- Drives air through a 120 mm server fan at 2,500 rpm, on a 5 W motor that turns anticlockwise seen from the inlet.
- Datum: the axis at the outlet face, z towards the inlet; air flows towards z = 0.
- Frame: bore radius 57.6 at z = 0, 57.8 at z = 20, wider above. Struts and motor seat reach z = 3.6. The inlet face is at z = 25, and fins may stand 1 beyond it.
- Rotor cup: steel, 39.5 across, from z = 8.1 to its closed end at z = 21.6, with a 0.6 chamfer. It must sit central and never work loose. It is joined before its shaft enters the bearings.
- The finished rotor is balanced to G6.3 by adding weight. A thin label then covers the hub's end.
- Flame rating V-0, warm air, continuous running.
- Quantity: 40,000 a year.

Nine blades and a hub in one piece call for moulding, in PBT-GF30 V0 for stiffness and flame rating. Each blade spans 33° of its 40° share, so none hides another and two mould halves part along the blades' middle lines without slides.

The tips at radius 56.3 run about 1.4 from the bore. The trailing edges stay over 2 above the struts, and the hub ends at z = 24, inside the inlet face.

A full press fit on steel could split a 1.6 wall. Nine narrow ribs with 0.1 interference on the diameter centre the cup instead, and epoxy in the gap of 0.25 to 0.4 between them holds it. The torque is only 5 W / 262 rad/s = 0.02 N·m.

Twelve pockets on a 15 radius take balancing putty. The gate sits in a dimple 0.8 deep, so its stub stays 0.1 below the label.

CAD program (FreeCAD, mm):

```python
"""Impeller."""

import math
import FreeCAD as App
import Part
from FreeCAD import Vector

FAN_T = 25
DRAFT = 1
BORE_DRAFT = 0.6
HUB_R, HUB_WALL, HUB_FLOOR, HUB_Z, HUB_TOP, TIP_R = 21.8, 1.8, 2.4, 5, 24, 56.3
BLADES, CHORD, LEAD_Z, TRAIL_Z, CAMBER, EDGE_T = 9, 33, 22.5, 6.5, 1.8, 0.9
SECTIONS = [(20, 12, 3.2), (30, 27, 2.7), (40, 38, 2.3), (50, 48, 2), (60, 57, 1.8)]  # radius, angle of the leading edge, thickness along z
RIB_W, RIB_Z, RIB_LEAD = (0.2, 0.7), 9, 2  # a crush rib behind each blade centres and grips the rotor cup
POCKETS, POCKET_R, POCKET_D, POCKET_H = 12, 15, 4, 1.2  # for balancing putty
DIMPLE_D, DIMPLE_H, GATE_D = 8, 0.8, 1.6  # the gate is sunk, so that its stub stays under the label
TIGHT = 0.1
CUP_D = 39.5
CUP_TOP = HUB_TOP - HUB_FLOOR


def slope(height, degrees=DRAFT):
    return height * math.tan(math.radians(degrees))


def cone(bottom_r, top_r, height, z):
    return Part.makeCone(bottom_r, top_r, height, Vector(0, 0, z))


def around(shape, count, radius=0):
    moved = shape.translated(Vector(radius, 0, 0))
    return [moved.rotated(Vector(0, 0, 0), Vector(0, 0, 1), 360 / count * i) for i in range(count)]


def spline(points):
    curve = Part.BSplineCurve()
    curve.interpolate(Points=points, Parameters=[0.0, 0.5, 1.0])
    return curve.toShape()


def line(start, end):
    return Part.LineSegment(start, end).toShape()


def loft(wires, ruled=False):
    return Part.makeLoft(wires, True, ruled, False, 8)


def camber(radius, angle, s):
    """The point of a blade's middle line at s, from 0 (leading edge) to 1, on the flat chord at that radius."""
    lead, trail = (
        Vector(radius * math.cos(math.radians(a)), radius * math.sin(math.radians(a)), z)
        for z, a in ((LEAD_Z, angle), (TRAIL_Z, angle - CHORD))
    )
    return lead + (trail - lead) * s + Vector(0, 0, 4 * CAMBER * s * (1 - s))


def make_blade():
    wires = []
    for radius, angle, thick in SECTIONS:
        top, bottom = (
            [camber(radius, angle, s) + Vector(0, 0, side * t / 2) for s, t in ((0, EDGE_T), (0.5, thick), (1, EDGE_T))]
            for side in (1, -1)
        )
        wires.append(Part.Wire([
            spline(top),
            line(top[-1], bottom[-1]),
            spline(bottom),
            line(bottom[0], top[0]),
        ]))
    return loft(wires).common(Part.makeCylinder(TIP_R, FAN_T))


def under_blade():
    """The room from a blade's middle line down, a little past both its edges."""
    wires = []
    for radius, angle, _ in SECTIONS:
        top = [camber(radius, angle, s) for s in (-0.03, 0.5, 1.03)]
        feet = [Vector(p.x, p.y, 0) for p in (top[-1], top[0])]
        wires.append(Part.Wire([
            spline(top),
            line(top[-1], feet[0]),
            line(feet[0], feet[1]),
            line(feet[1], top[0]),
        ]))
    return loft(wires)


high, bore = HUB_TOP - HUB_Z, HUB_R - HUB_WALL

# under a blade the hub is drafted the other way
blade = (
    cone(HUB_R + 0.1, HUB_R + 0.1 + slope(high, BORE_DRAFT), high, HUB_Z)
    .rotated(Vector(0, 0, 0), Vector(0, 0, 1), 180)  # keeps the cone's seam away from the blade
    .common(under_blade())
    .fuse(make_blade())
)

# a lead-in, then a straight crest between drafted flanks
crest = (CUP_D - TIGHT) / 2
sections = []
for z, r, w in ((RIB_Z, crest + 0.5, RIB_W[0]), (RIB_Z + RIB_LEAD, crest, RIB_W[0]), (CUP_TOP, crest, RIB_W[1])):
    corners = [Vector(r, w / 2, z), Vector(r, -w / 2, z), Vector(r + 1, -w / 2 - 1, z), Vector(r + 1, w / 2 + 1, z)]
    sections.append(Part.makePolygon(corners + corners[:1]))
rib = loft(sections, ruled=True)

pocket = cone(POCKET_D / 2 - slope(POCKET_H, 5), POCKET_D / 2, POCKET_H, HUB_TOP - POCKET_H)

impeller = cone(HUB_R, HUB_R - slope(high, BORE_DRAFT), high, HUB_Z)
impeller = impeller.makeFillet(0.8, [e for e in impeller.Edges if e.BoundBox.ZMin > HUB_TOP - 0.1])
impeller = (
    impeller.multiFuse(around(blade, BLADES))
    .cut(cone(bore + slope(high, BORE_DRAFT), bore, CUP_TOP - HUB_Z, HUB_Z))
    .multiFuse(around(rib, BLADES))
    .cut(around(pocket, POCKETS, POCKET_R))
    .cut(cone(DIMPLE_D / 2 - DIMPLE_H, DIMPLE_D / 2, DIMPLE_H, HUB_TOP - DIMPLE_H))
    .fuse(cone(GATE_D / 2, GATE_D / 2 - slope(DIMPLE_H), DIMPLE_H - 0.1, HUB_TOP - DIMPLE_H))
    .removeSplitter()
)

result = impeller
Part.show(result)
```
